The hood of a small unmanned helicopter comes off at every battery change. This part gives one of its side screws something to hold in, behind the skin.

- Hood and side shell are both 1.2 mm ASA and meet edge to edge with a 1 mm gap. The screw passes through the hood, 10 to 15 mm above that seam.
- The part must stay with the side shell when the hood is off.
- Inside, the skins curve up and down with a radius of about 200 mm, and are nearly straight fore and aft.
- The screw is an M3 × 5 and is undone several times a day.
- Air loads pull the hood outward with about 5 N per screw.
- 160 are needed a year.

The part has to bridge the seam: fixed to the shell below it, and threaded for the hood above it. I make it a curved block, 14 mm wide and 33 mm long, sintered in PA12, since 160 a year don't pay for a mould.

The outer face has the skin's 200 mm radius, so an even film of glue bonds it to the shell. It reaches 26 mm below the screw. With the seam up to 15 mm down and its 1 mm gap, about 10 mm are left to bond: 10 × 14 = 140 mm². The 5 N pull 21 mm above the middle of that patch, so they pry at its lower end: 5 × 21 = 105 N mm on 14 × 10² / 6 = 233 mm³ makes 0.45 MPa. Epoxy on roughened nylon holds a few MPa, so the patch is ample. Above the screw it runs on for 7 mm and backs the hood's edge.

Threads cut in nylon would wear out with daily use. The 4 mm hole takes a melted-in M3 insert 4 mm long, and the screw reaches 3.7 mm into it.

The model, in CadQuery:

```python
"""Hood tab. The origin lies on the outer face at the screw; z points outward and y up."""

import math
import cadquery as cq

TAB = (14, 7, 26, 7, 200)  # width, above and below its screw, thickness, radius of its face

width, above, below, thick, radius = TAB


def face_height(y):
    return math.sqrt(radius**2 - y**2) - radius


tab = (
    cq.Workplane("YZ")
    .moveTo(-below, -thick)
    .lineTo(above, -thick)
    .lineTo(above, face_height(above))
    .threePointArc((0, 0), (-below, face_height(below)))
    .close()
    .extrude(width / 2, both=True)
    .cut(cq.Workplane("XY").circle(4 / 2).extrude(-thick))
)

result = tab
```
